- Sets a crawler's wheel out from its axle and passes on the drive. 60 a year.
- Datum: the inner end, z outward along the axle.
- The axle's shoulder, at least 13 mm across, is at z = 5. From there the axle has a 10 mm hexagon for 8 mm, then a 10 mm round pilot up to z = 29, with a groove 5 wide and 9.4 across at z = 24. Its end is tapped M6.
- A fixed seal housing, 28 mm across, reaches to z = 3.5. Behind it a boss, 32 to 34 mm across, ends 0.5 mm short of the datum.
- The wheel's inner face belongs at z = 44. Wheels have a 10 mm hexagon bore, 12.5 to 18 mm long, and a central M6 bolt that reaches into the axle.
- Up to 6 N m and 120 N on the wheel, both ways, in gritty water.
- It must stay on the axle while the wheel is off.

The piece repeats the axle's own wheel drive 39 mm further out. I turn it from 304 bar, which resists rust and stands up to the hexagon's edges, broach the socket and mill the outer hexagon, 12 mm long. That is shorter than any wheel's bore, so the bolt clamps the wheel against the end face.

The bolt also draws the socket's mouth onto the axle's shoulder. The socket is therefore 24.3 mm deep, and the axle's end stays 0.3 mm off its floor. A recess of 29 x 5 mm goes over the seal housing with 0.5 mm all round, a labyrinth that keeps grit from the seal.

One M5 set screw presses on a flat of the hexagon and takes up its play. A second one stands in the axle's groove and holds the spacer when the wheel is off. With a 6.6 mm bolt hole the outer hexagon sees less than 40 MPa at 6 N m.

The model, in CadQuery:

```python
"""Spacer."""

import math

import cadquery as cq

CLEARANCE = {1.6: 1.8, 2: 2.4, 2.5: 2.9, 3: 3.4, 4: 4.5, 5: 5.5, 6: 6.6}  # ISO 273
GRUB_D, GRUB_L = 5, 10  # ISO4026
LEAD = 0.5  # lead-in chamfer
TIP_ROOM = 0.3  # between a spigot's end and the floor of its bore, so that only its shoulder seats
DRIVE_HEX, HEX_PLAY = 10, 0.06

SEAL_NOSE, NOSE_GAP, WHEEL_RECESS = (28, 4), 0.5, 5  # the fixed seal housing, which forms a labyrinth with the spacer's recess
AXLE_HEX_L = 8
SPACER_HEX_L = 12
LONG_END = 24
END_GROOVE = (9.4, 5)
SPACER_D, SPACER_L, SPACER_SEAM, SPACER_GRUB, GRUB_ANGLE, OUTER_GRUB = 32, 44, 17, 9, 30, 24

# Grub screws: radius of the outer end, height, angle about z
SPACER_GRUBS = (DRIVE_HEX / 2 + GRUB_L, SPACER_GRUB, GRUB_ANGLE)  # takes up the hexagon's play
OUTER_GRUBS = (END_GROOVE[0] / 2 + GRUB_L, OUTER_GRUB, 180)  # stands in the axle's groove, and keeps the spacer on while the wheel is off


def bore(z, d, depth):
    return cq.Workplane("XY", origin=(0, 0, z)).circle(d / 2).extrude(depth)


def tap_grub(radius, z, angle, above=3, past=1):
    return (
        cq.Workplane("YZ", origin=(radius - GRUB_L - past, 0, z))
        .circle(GRUB_D / 2)
        .extrude(above + GRUB_L + past)
        .rotate((0, 0, 0), (0, 0, 1), angle)
    )


def hexagon(across, z0, z1):
    return cq.Workplane("XY", origin=(0, 0, z0)).polygon(6, across / math.cos(math.pi / 6)).extrude(z1 - z0)


def axle_socket(z, length):
    """Takes an axle's end from z on; the bolt draws its mouth onto the axle's shoulder."""
    return (
        bore(z, DRIVE_HEX, length + TIP_ROOM)
        .union(bore(z, CLEARANCE[6], 2 * SPACER_L))
        .union(hexagon(DRIVE_HEX + HEX_PLAY, z, z + AXLE_HEX_L + 0.3))
    )


seam = (
    cq.Workplane("XY", origin=(0, 0, SPACER_SEAM - 0.4))
    .circle(SPACER_D / 2 + 1)
    .circle(SPACER_D / 2 - 0.4)
    .extrude(0.8)
)

spacer = (
    cq.Workplane("XY")
    .circle(SPACER_D / 2)
    .extrude(SPACER_L)
    .faces("<Z").edges().chamfer(LEAD)
    .faces(">Z").edges().chamfer(0.8)
    .cut(seam)
    .union(hexagon(DRIVE_HEX, SPACER_L, SPACER_L + SPACER_HEX_L))  # repeats the axle's wheel drive
    .cut(bore(0, SEAL_NOSE[0] + 2 * NOSE_GAP, WHEEL_RECESS))
    .cut(axle_socket(WHEEL_RECESS, LONG_END))
    .cut(tap_grub(*SPACER_GRUBS))
    .cut(tap_grub(*OUTER_GRUBS))
)

result = spacer
```
